Design the driven stub axle of a sewer crawler, 300 a year. With distances measured outward from the robot's middle, it carries a bevel wheel of bore 15 from 8 to 35 mm, a 15 x 28 x 7 bearing from 35 to 42, a spur gear of bore 17 from 42.5 to 58, a 20 x 37 x 9 bearing from 60 to 69, two 20 mm lip seals from 70 to 80, and a wheel hub of bore 16 from 81, held by an M8 stud in the axle's end. The bevel wheel brings up to 21 N m, and the tyre, centred at 171 mm, pushes up with as much as 550 N; the outer end runs in sewage and grit, and the axle is fitted from outside, through the bevel wheel already in the housing.

The bores of its neighbours make the shape a row of steps: 15 mm for bevel wheel and inner bearing, 17 for the gear, 20 for outer bearing and seals, 16 for the wheel. A 23 mm collar from 58 to 60 mm stops the gear on one side and the outer bearing on the other. The inner part is the thinnest, so it passes through the waiting bevel wheel; a clip in a 12 mm groove then holds that wheel.

The tyre's push bends the axle by 550 x 106.5 = 58.6 N m at the outer bearing. The worst section is the wheel's keyway, round the M8 thread, where 550 x 89 = 49 N m on about 280 mm³ gives 175 MPa.

Tempered 420 stainless yields at about 600 MPa and so carries that peak, resists sewage and can be hardened where the seal lips run. But the bending reverses with every turn, and the keyway and the sharp corner at 81 mm about double it, to 350 MPa, which the steel can't be trusted to stand for millions of turns. In steady running the crawler's 27 kg puts some 66 N on each of its four tyres, and the doubled stress is only 42 MPa. The axle is turned, three 5 mm keyways are milled, and the journals are ground in one holding so that bearings and seals run true.

The seals go on from outside, over the shoulder at 81 mm, and their free lips measure only about 19 mm. With a plain 0.3 mm chamfer the shoulder's face would still be 19.4 mm across, and would cut them. So a cone leads them on, from 18.5 mm across at the shoulder to the full 20 mm at 79 mm, a slope of about 21 degrees. It is polished and blended into the journal, and ends short of the outer seal's lip, which runs at about 78 mm. The wheel hub keeps a shoulder 1.25 mm wide to sit against. The seals go on before the wheel's key is in, as the key would catch their lips.

CAD program (build123d, mm):

```python
"""Rear axle."""

import math
from build123d import *

GEAR_HUB = 58
INNER_BEARING = 35
OUTER_BEARING = 60
WHEEL_SEAT = 81
AXLE_END = 95
JOURNAL = 20
SEAL_CONE = (79, 18.5)  # leads the seals' lips on: its start, and its diameter at the wheel's shoulder; polished
WHEEL_BORE = 16
WHEEL_GRIP = 13
GEAR_KEY = (43.5, 14)
WHEEL_KEY = (82, 12)
BEVEL_KEY = (10.5, 22)
PRESS = 0.02
SLIP = 0.04
GEAR_FLOOR = 42
BEVEL_SEAT = (8, INNER_BEARING)
PITCH = {2: 0.4, 2.5: 0.45, 3: 0.5, 4: 0.7, 5: 0.8, 6: 1, 8: 1.25, 10: 1.5, 12: 1.75, 14: 1.5, 16: 1.5, 20: 1.5}
PLANES = {"X": Plane.YZ, "Y": Plane.XZ, "Z": Plane.XY}
WAYS = {"X": Vector(1, 0, 0), "Y": Vector(0, 1, 0), "Z": Vector(0, 0, 1)}


def path(corners, closed=True):
    """Lines through (u, v); a third number rounds that corner, or chamfers it if negative."""
    points, runs = [Vector(*c[:2]) for c in corners], []
    for k, (c, p) in enumerate(zip(corners, points)):
        if len(c) < 3:
            runs.append((p, None, p))
            continue
        a, b = (points[k - 1] - p).normalized(), (points[(k + 1) % len(points)] - p).normalized()
        half = math.radians(a.get_angle(b)) / 2
        back = c[2] / math.tan(half) if c[2] > 0 else -c[2]
        runs.append((p + a * back, p + (a + b).normalized() * (c[2] / math.sin(half) - c[2]) if c[2] > 0 else None, p + b * back))
    edges = []
    for k, (start, middle, end) in enumerate(runs):
        if (end - start).length > 1e-6:
            edges.append(Edge.make_line(start, end) if middle is None else Edge.make_three_point_arc(start, middle, end))
        if (closed or k + 1 < len(runs)) and ((following := runs[(k + 1) % len(runs)][0]) - end).length > 1e-6:
            edges.append(Edge.make_line(end, following))
    return Wire(edges)


def outline(*corners):
    turning = sum(a[0] * b[1] - a[1] * b[0] for a, b in zip(corners, corners[1:] + corners[:1]))
    return Sketch() + Face(path(corners if turning > 0 else corners[::-1]))


def slot(a, b, width):
    with BuildSketch(mode=Mode.PRIVATE) as sketch:
        with Locations(((a[0] + b[0]) / 2, (a[1] + b[1]) / 2)):
            SlotCenterToCenter(math.dist(a, b), width, rotation=math.degrees(math.atan2(b[1] - a[1], b[0] - a[0])))
    return sketch.sketch


def pad(sketch, axis, a, b, edge=0, ends=(0, 1), mode=Mode.ADD):
    """Extrudes a sketch from a to b along an axis; edge chamfers the rim of its low (0) and high (1) end."""
    faces = (Pos(WAYS[axis] * min(a, b)) * (PLANES[axis] * sketch)).faces()
    solids = [Solid.extrude(face, WAYS[axis] * abs(b - a)) for face in faces]
    if edge:
        rims = lambda solid: [e for k in ends for e in solid.faces().sort_by(Axis((0, 0, 0), WAYS[axis]))[-k].outer_wire().edges()]
        solids = [solid.chamfer(edge, None, rims(solid)) for solid in solids]
    add(solids, mode=mode)


def pocket(sketch, axis, a, b):
    pad(sketch, axis, a, b, mode=Mode.SUBTRACT)


def spun(*corners, arc=360):
    """The solid that a half section (r, z) sweeps about z."""
    return Solid.revolve((Plane.XZ * outline(*corners)).face(), arc, Axis.Z)


def turn(*corners, mode=Mode.ADD):
    revolve(Plane.XZ * outline(*corners), Axis.Z, mode=mode)


def sink(places, *section):
    tool = spun(*section)
    add([place * tool for place in places], mode=Mode.SUBTRACT)


def thread_depth(m, grip):
    return math.ceil(2 * (grip + 1.5 * PITCH[m])) / 2


def tapped(places, m, grip):
    """A blind thread for a screw that enters so far, with its tap drill below."""
    thread, core = thread_depth(m, grip), (m - PITCH[m]) / 2
    deep = thread + 2 * PITCH[m]
    sink(places, (0, 0), (m / 2, 0), (m / 2, -thread), (core, -thread), (core, -deep), (0, -deep - 0.6 * core))


def keyway(start, length, radius, wide=5, deep=3):
    """A closed keyway on +x of a shaft along z."""
    pocket(slot((0, start + wide / 2), (0, start + length - wide / 2), wide - PRESS), "X", radius - deep, radius + 1)


driven = True

seat, stub = (17 + PRESS) / 2, (WHEEL_BORE - SLIP) / 2
inner = [(0, INNER_BEARING), (7.5, INNER_BEARING, -0.5)]
if driven:
    clip, start = BEVEL_SEAT[0] - 0.05, (15 - SLIP) / 2
    inner = [(0, clip - 4), (start, clip - 4, -0.5), (start, clip - 1.35), (6, clip - 1.35), (6, clip), (start, clip), (start, INNER_BEARING), (7.5, INNER_BEARING)]
with BuildPart() as shaft:
    turn(*inner, (7.5, GEAR_FLOOR), (seat, GEAR_FLOOR, -0.3), (seat, GEAR_HUB), (11.5, GEAR_HUB), (11.5, OUTER_BEARING), (JOURNAL / 2, OUTER_BEARING),
         (JOURNAL / 2, SEAL_CONE[0]), (SEAL_CONE[1] / 2, WHEEL_SEAT), (stub, WHEEL_SEAT), (stub, AXLE_END, -0.5), (0, AXLE_END))
    keyway(*GEAR_KEY, 8.5)
    keyway(*WHEEL_KEY, WHEEL_BORE / 2)
    if driven:
        keyway(*BEVEL_KEY, 7.5)
    tapped([Pos(0, 0, AXLE_END)], 8, WHEEL_GRIP)

result = shaft.part
```
